- Joins two hose inlets to one main pipe, under the rear cover of a firefighting robot.
- Datum: the robot's centre line and the top of the hull lid.
- Inlet pipes: 76.1 mm outside, welded in from behind, 120 mm either side, 96 mm up, drooping 4° to the rear.
- Main pipe: 88.9 mm outside, welded in from the front, on the centre line, 57.8 mm up.
- Room: 148 mm from lid to cover, 440 mm across.
- End plates, welded on, will close whatever is left open at the sides.
- Ports: G1/4 for a drain at the rear and G1/4 for a pressure transmitter at the front.
- The drain is reached through a 24 mm hole in the cover's back, 40 mm right of the centre line and 25 mm up.
- Flow 40 L/s; pressure 10 bar, tested at 15 bar.
- Fresh or dirty water; frost in store.
- 120 a year.

Two pipes enter at one height and one leaves at another, in a space only 148 mm high. A round manifold would need saddle cuts; a box gives each pipe a flat wall and a plain round hole.

I saw it from 80 × 140 mm box tube in 304, 330 mm long. The height spans both pipe levels, and the length leaves 6.5 mm outside the inlet holes. Inside, 64 × 124 mm passes 40 L/s at 5 m/s.

Flat walls bend under pressure, so they are 8 mm thick. A 124 mm strip with fixed ends sees 1.0 × 124² / (2 × 8²) = 120 MPa at 10 bar and 180 MPa on test. The pipe openings are still to be proved by that test.

The drain sits low in the rear wall and leaves about 6 mm of water, which has room to freeze. The transmitter's port is high, beside the main pipe.

The tube is laser-welded from 8 mm plate, with outside corners of 10 mm radius at most, so the drain plug's 21 mm seal lies on the flat, with 0.7 mm to spare. Common cold-formed tube with 8 mm walls has 16 to 24 mm, which would put the lowest 5 to 13 mm of the seal on the round, where it leaks. The corners carry the walls' bending, so their welds have full penetration.

The part in OpenSCAD (millimetres):

```openscad
// Collector. A box tube along z, which points to the robot's left; x points to the rear and y up.
//
// The origin is on the centre line, 74 above the top of the hull lid. Heights in the constants count from the floor, with the lid's top at 316.

$fn = 96;
eps = 0.01;

SIDES = [-1, 1];
COVER_TOP = 468;
PIPE_D = 88.9;
BEND_R = 76.2;
INLET_D = 76.1;
INLET_Y = 120;
INLET_Z = 412;
G_1_4 = 13.16;
COLLECTOR = [80, 140];
COLLECTOR_WALL = 8;
COLLECTOR_Z = 390;
COLLECTOR_Y = 165;
DRAIN_Y = 40;
DRAIN_Z = 341;
TRANSMITTER_AT = [140, 425];
FLANGE_T = 12;
FLANGE_NECK = 6;
FLANGE_L = FLANGE_T + FLANGE_NECK;

MAIN_Z = COVER_TOP - FLANGE_L - BEND_R;

width = COLLECTOR[0];
height = COLLECTOR[1];

module rounded_rectangle(w, h, r) {
    offset(r = r)
        square([w - 2 * r, h - 2 * r], center = true);
}

// Holes along -x from the plane at x, at places (y, z).
module holes(x, places, d, depth) {
    for (place = places)
        translate([x - depth - eps, place[0], place[1]])
            rotate([90, 0, 90])
                cylinder(d = d, h = depth + 2 * eps);
}

difference() {
    linear_extrude(height = 2 * COLLECTOR_Y, center = true)
        difference() {
            rounded_rectangle(width, height, COLLECTOR_WALL + 2);  // no rounder, or the drain plug's seal leaves the flat
            rounded_rectangle(width - 2 * COLLECTOR_WALL, height - 2 * COLLECTOR_WALL, 2);
        }
    holes(width / 2, [for (side = SIDES) [INLET_Z - COLLECTOR_Z, side * INLET_Y]], INLET_D + 0.9, COLLECTOR_WALL);
    holes(COLLECTOR_WALL + 0.5 - width / 2, [[MAIN_Z - COLLECTOR_Z, 0]], PIPE_D + 0.3, COLLECTOR_WALL + 0.5);
    holes(width / 2, [[DRAIN_Z - COLLECTOR_Z, -DRAIN_Y]], G_1_4, COLLECTOR_WALL);  // drains the box and the main pipe against frost
    holes(COLLECTOR_WALL - width / 2, [[TRANSMITTER_AT[1] - COLLECTOR_Z, -TRANSMITTER_AT[0]]], G_1_4, COLLECTOR_WALL);
}
```
